Servo motors get hot enough to burn a hand, and this one needs a warning sign that fitters see before they touch it.

- Place: the flat top of a painted aluminium end casting, 28 mm along the motor and 69 mm across.
- Form: the standard yellow warning triangle, with sides of at least 15 mm, read at arm's length.
- It must not stand out noticeably, since the motor slides into a tight bay.
- Surface up to 95 °C; dust, wiping and now and then a water jet.
- It has to stay on for the motor's life, without corners that lift.
- 2,000 a year.

A self-adhesive film is the thinnest sign that will do, and polyester stands the heat, the wiping and the water. It is 0.1 mm thick, so it adds next to nothing to the motor's height.

The triangle has sides of 18 mm, above the 15 mm asked for. It is 15.6 mm high before its corners are rounded, so it fits the 28 mm of flat surface with about 12 mm to spare. It therefore never bridges a seam, where an edge would start to peel.

A plain yellow triangle doesn't tell a fitter that the motor is hot, so the label carries the black border and the hot-surface symbol of ISO 7010 W017, scaled to the 18 mm triangle. They and the yellow are printed on the back of clear polyester, where wiping can't reach them. A layer of opaque white is printed behind them, because the casting's black paint would otherwise show through and darken the yellow. The program draws the film alone and names the print in a comment, since ink has no shape to model.

The corners are rounded to 0.5 mm, because a sharp point is the first thing to lift. A steel-rule die cuts the outline, a cheap tool that suits a few thousand a year.

CAD program (CadQuery, mm):

```python
"""Warning label: clear film, with the hot-surface sign ISO 7010 W017 printed on its back (z = 0), backed in white."""

import math
import cadquery as cq

LABEL_T, LABEL_R = 0.1, 0.5
WARNING_SIDE = 18


def polar(r, angle):
    return r * math.cos(math.radians(angle)), r * math.sin(math.radians(angle))


WARNING_CORNERS = [polar(WARNING_SIDE / math.sqrt(3), angle) for angle in (60, 180, 300)]

label = (
    cq.Workplane("XY")
    .polyline(WARNING_CORNERS)
    .close()
    .extrude(LABEL_T)
    .edges("|Z")
    .fillet(LABEL_R)
)

result = label
```
